This frame carries every other piece of a hand-held sextant used in salt air, 600 a year; from the pivot centre on its front face (x right, y up, z forward) it holds a pressed 14 mm bush with a 20 mm flange seated at z -2.7, and a 0.8 mm scale at radii 130 to 136.5 mm, ±45.5° about -y, on a limb with its face at z -1.5 and a clamp-guiding edge at radius 142. M4 studs sit at (±69.5, -94.5) for feet and (0, -14), (0, -107) for the handle; at z -1.5 the horizon mirror has M3 screws from behind at (-54.5, -53.7) and (-60.3, -40.9) and one from the front, threaded into the frame, at (-63.8, -50.2), and the telescope an M4 from behind at (57.9, -28.4) with 2.5 mm dowels 5 mm either side along 99°. Shade posts with 6 mm tenons, 1.5 mm long, and M4 studs for nuts behind stand at (-34.5, -7.5) and (-74, -73), facing 236° and 29°, and a side knock puts 50 N on a 44 mm foot.

Holes are scattered over a wide sector with little between them, so I cast an open web in phosphor bronze and machine only the working faces. Sand casting suits 600 a year and asks for 1.5° of draft and rounded corners.

Two outer spokes and a cross brace, each 5.5 mm wide, and two 4.5 mm inner spokes tie the hub to the limb. The web is 6 mm thick. The knock gives 50 x 44 = 2,200 N mm; if one outer spoke took it all, its stress would be 2,200/(5.5 x 6²/6) = 67 MPa. In the frame's plane the handle holds both the hub and the brace, so the knock turns the frame about the lower handle stud with only 50 x (107 - 94.5) = 625 N mm. If the same spoke took all of this too, it would add 625/(6 x 5.5²/6) = 21 MPa. Together that is 88 MPa, under the 130 MPa or so at which sand-cast phosphor bronze yields.

The limb and both lugs are milled 1.5 mm lower, to the height their neighbours need. The scale's groove is 1 mm deep, which leaves room for glue and sinks the scale's face. Grooves 6.1 mm wide in the two ears stop the shade posts from turning. The limb's edge is cut true to the pivot, because the clamp follows it.

The part in FreeCAD (millimetres):

```python
"""Frame."""

import FreeCAD as App
import Part
from FreeCAD import Vector
from math import cos, radians, sin, sqrt, tan

FRAME_T = 6
DRAFT = 1.5
LIMB_IN, LIMB_OUT, LIMB_HALF = 122.5, 142, 45.5
LIMB_Z, LIMB_STEP = -1.5, 121  # the limb and the lugs lie a step below the spokes
LUG_STEPS, LUG_OUT, LUG_R = {-1: (34, 94), 1: (34, 112)}, 46, 6  # along the left and the right spoke; how far beside it; corners
HUB_R, RING_IN, RING_OUT, HUB_WINDOW = 23, 25.5, 31.5, 18.5
BRACE_IN, BRACE_OUT = 95.5, 101
SPOKE_ANGLE, SPOKE_IN, SPOKE_OUT = 30.5, 8, 13.5  # a spoke's edges lie so far beside a radius
RIB_ANGLE, RIB_IN, RIB_OUT = 11, 2, 6.5  # the inner spokes
CORNER_R, BLEND_R = 1.5, 2.5
GROOVE_IN, GROOVE_OUT = 129.5, 137
LEGS = [(-69.5, -94.5), (69.5, -94.5)]
PILLARS, PILLAR_LUG = [(0, -14), (0, -107)], 7.5  # four fingers pass between them
SIGHT, BEAM, BEAM_L = 9, 40, 72
HORIZON_TURN = (SIGHT + BEAM) / 2
NICKEL_T = 0.8
SCALE_SUNK, BOND = 0.1, 0.1  # the scale lies so far below the limb's face, clear of the vernier, on a bond line so thick
SCALE_Z = LIMB_Z - SCALE_SUNK - NICKEL_T
GROOVE_Z = SCALE_Z - BOND
ARM_Z = 0.5
FLANGE_D = 20
FLANGE_T = 2.2
BUSH_D = 14
BUSH_TOP = ARM_Z - FLANGE_T
BUSH_SEAT = BUSH_TOP - 1
BUSH_RECESS = FLANGE_D + 0.4
HORIZON_SCREWS, BASE_SCREW = [(-2.5, -7), (-2.5, 7)], (-9.5, 0)
INDEX_HINGE = (-34.5, -7.5), 236
HORIZON_HINGE = (-74, -73), 29  # a shade post's place, and the way it faces
EAR_R = 5
TENON_L = 1.5
EAR_GROOVE = 6.1
SCOPE_START = 91.5  # from the horizon glass
CELL_L = 19
COLLAR_L = 8
DOWELS = (-5, 5)
DOWEL_PRESS = 2.48
PAD_OUT, PAD_ALONG = 41, (45, 62.5)  # the telescope's foot, beside and along the spoke
CLEAR = {2: 2.2, 3: 3.2, 4: 4.5}  # M3 takes the close hole, which keeps the mirrors within reach of their adjusters

Z = Vector(0, 0, 1)


def beside(angle, across, along):
    """A point so far along a radius of the arc, and so far to its right."""
    a = radians(angle)
    return across * cos(a) + along * sin(a), across * sin(a) - along * cos(a)


def turned(angle):
    return App.Placement(Vector(), App.Rotation(Z, angle))


def moved(x):
    return App.Placement(Vector(x, 0, 0), App.Rotation())


def xy(place, point=(0, 0)):
    return place.multVec(Vector(*point))


HORIZON = turned(BEAM) * moved(-BEAM_L) * turned(HORIZON_TURN - BEAM)
SCOPE = HORIZON * turned(SIGHT - HORIZON_TURN) * moved(SCOPE_START)
COLLAR_SCREW, *DOWEL_HOLES = [xy(SCOPE, (CELL_L + COLLAR_L / 2, y)) for y in (0, *DOWELS)]
FRAME_TAPPED = {4: LEGS + PILLARS, 3: [xy(HORIZON, BASE_SCREW)]}
FRAME_CLEAR = {4: [INDEX_HINGE[0], HORIZON_HINGE[0], COLLAR_SCREW], 3: [xy(HORIZON, p) for p in HORIZON_SCREWS]}


def arc(a, b, c):
    return Part.Arc(a, b, c).toShape()


def plate(edges, depth=FRAME_T):
    """The area within the edges, sunk to the depth."""
    return Part.Face(Part.Wire(edges)).extrude(Vector(0, 0, -depth))


def outline(*corners):
    """The edges through the corners (x, y) or (x, y, fillet radius)."""
    points = [Vector(*c[:2]) for c in corners]
    edges, ends = [], []
    for i, corner in enumerate(corners):
        p = start = end = points[i]
        if len(corner) == 3:
            r = corner[2]
            u = (points[i - 1] - p).normalize()
            v = (points[(i + 1) % len(points)] - p).normalize()
            half = u.getAngle(v) / 2
            start, end = p + u * (r / tan(half)), p + v * (r / tan(half))
            edges.append(arc(start, p + (u + v).normalize() * (r / sin(half) - r), end))
        ends.append((start, end))
    for (_, a), (b, _) in zip(ends, ends[1:] + ends[:1]):
        edges.append(Part.makeLine(a, b))
    return Part.sortEdges(edges)[0]


def sector(inner, outer, half, depth=FRAME_T):
    """A band of the arc, so many degrees to either side of its middle."""
    a, b, c = [Vector(*beside(angle, 0, inner)) for angle in (-half, 0, half)]
    d, e, f = [Vector(*beside(angle, 0, outer)) for angle in (-half, 0, half)]
    return plate([arc(a, b, c), Part.makeLine(c, f), arc(f, e, d), Part.makeLine(d, a)], depth)


def rounded(wire, inside, outside, start, end):
    """The wire with its inside and outside corners rounded, drafted from the start to the end height."""
    for d in (inside, -inside - outside):
        wire = wire.makeOffset2D(d).Wires[0]
    narrowing = abs(end - start) * tan(radians(DRAFT))
    wide = wire.makeOffset2D(outside).Wires[0].translated(Vector(0, 0, start))
    narrow = wire.makeOffset2D(outside - narrowing).Wires[0].translated(Vector(0, 0, end))
    return Part.makeLoft([wide, narrow], True, True)


def lug_step(side):
    """The lower ground beside an outer spoke."""
    corners = zip((SPOKE_OUT, LUG_OUT, LUG_OUT, SPOKE_OUT), sorted(2 * LUG_STEPS[side]))
    return plate(outline(*[(*beside(side * SPOKE_ANGLE, side * u, t), LUG_R) for u, t in corners]), -LIMB_Z)


def drilled(shape, points, d):
    """The shape with holes right through it."""
    for p in points:
        shape = shape.cut(Part.makeCylinder(d / 2, FRAME_T, Vector(*p) - Z * FRAME_T))
    return shape


# the plan of the casting, with sharp corners
a, b = [Vector(*beside(46, 0, r)) for r in (HUB_WINDOW, HUB_R)]
c, d = [Vector(*beside(-46, 0, r)) for r in (HUB_R, HUB_WINDOW)]
hub = plate([
    Part.makeLine(a, b),
    arc(b, Vector(0, HUB_R), c),
    Part.makeLine(c, d),
    arc(d, Vector(0, -HUB_WINDOW), a),
])
plan = [
    sector(LIMB_IN, LIMB_OUT + 1, LIMB_HALF),
    sector(BRACE_IN, BRACE_OUT, 36),
    sector(RING_IN, RING_OUT, 50),
    hub,
]
spoke = [(SPOKE_IN, 0), (SPOKE_IN, 126), (20, 126), (20, 119), (SPOKE_OUT, 113), (SPOKE_OUT, 27), (17, 22), (20, 11)]
rib = [(RIB_IN, 28), (RIB_IN, 126), (RIB_OUT, 126), (RIB_OUT, 28)]
for side in (-1, 1):
    for angle, corners in ((SPOKE_ANGLE, spoke), (RIB_ANGLE, rib)):
        plan.append(plate(outline(*[beside(side * angle, side * u, t) for u, t in corners])))

pillar = Vector(*PILLARS[1])
a, b = [pillar + Vector(x, 0.96) * PILLAR_LUG for x in (-0.28, 0.28)]  # the lug ends in a flat within the brace
plan.append(plate([arc(a, pillar - Vector(0, PILLAR_LUG), b), Part.makeLine(b, a)]))

telescope_lug = [(10, 27), (16, 27), (17.5, 38), (PAD_OUT, PAD_ALONG[0], 2), (PAD_OUT, PAD_ALONG[1], 2), (19.5, PAD_ALONG[1] + 1), (10, 69)]
gusset = [(10, 62), (SPOKE_OUT, 78), (16.5, 100), (16.5, 118), (10, 118)]
for corners in (telescope_lug, gusset):
    plan.append(plate(outline(*[(*beside(SPOKE_ANGLE, *c[:2]), *c[2:]) for c in corners])))
horizon_lug = [(-30, -24), (-40, -35, 12), (-59, -35.5, 3), (-72.5, -41.5, 3), (-62, -68, 3), (-55, -76)]
plan.append(plate(outline(*horizon_lug)))

for post, root in ((INDEX_HINGE[0], (-25, -20)), (HORIZON_HINGE[0], (-63, -85.5))):  # ears of the shade posts
    post, root = Vector(*post), Vector(*root)
    neck_r = 6.5 / 2
    along = (root - post).normalize()
    across = Vector(-along.y, along.x, 0) * neck_r
    neck = post + along * sqrt(EAR_R**2 - neck_r**2)
    plan.append(plate([
        arc(neck + across, post - along * EAR_R, neck - across),
        Part.makeLine(neck - across, root - across),
        arc(root - across, root + along * neck_r, root + across),
        Part.makeLine(root + across, neck + across),
    ]))
plan = plan[0].multiFuse(plan[1:]).removeSplitter()
whole = max(plan.Faces, key=lambda f: f.CenterOfMass.z)

# the casting, drafted toward its face
frame = rounded(whole.OuterWire, BLEND_R, 1, -FRAME_T, 0)
for window in whole.Wires:
    if not window.isSame(whole.OuterWire):
        frame = frame.cut(rounded(window, 1, CORNER_R, 0, -FRAME_T))

frame = frame.common(Part.makeCylinder(LIMB_OUT, 4 * FRAME_T, Vector(0, 0, -2 * FRAME_T)))

for inner, outer, floor in ((LIMB_STEP, LIMB_OUT + 1, LIMB_Z), (GROOVE_IN, GROOVE_OUT, GROOVE_Z)):
    frame = frame.cut(sector(inner, outer, 50, -floor))
for side in LUG_STEPS:
    frame = frame.cut(lug_step(side))
for post, turn in (INDEX_HINGE, HORIZON_HINGE):
    groove = Part.makeBox(3 * EAR_R, EAR_GROOVE, TENON_L, Vector(-1.5 * EAR_R, -EAR_GROOVE / 2, -TENON_L))
    frame = frame.cut(groove.rotated(Vector(), Z, turn).translated(Vector(*post)))

frame = drilled(frame, [(0, 0)], BUSH_D)
frame = frame.cut(Part.makeCylinder(BUSH_RECESS / 2, -BUSH_SEAT, Vector(0, 0, BUSH_SEAT)))
frame = drilled(frame, DOWEL_HOLES, DOWEL_PRESS)
for d in (3, 4):
    frame = drilled(frame, FRAME_TAPPED[d], d)
    frame = drilled(frame, FRAME_CLEAR[d], CLEAR[d])

result = frame.removeSplitter()
Part.show(result)
```
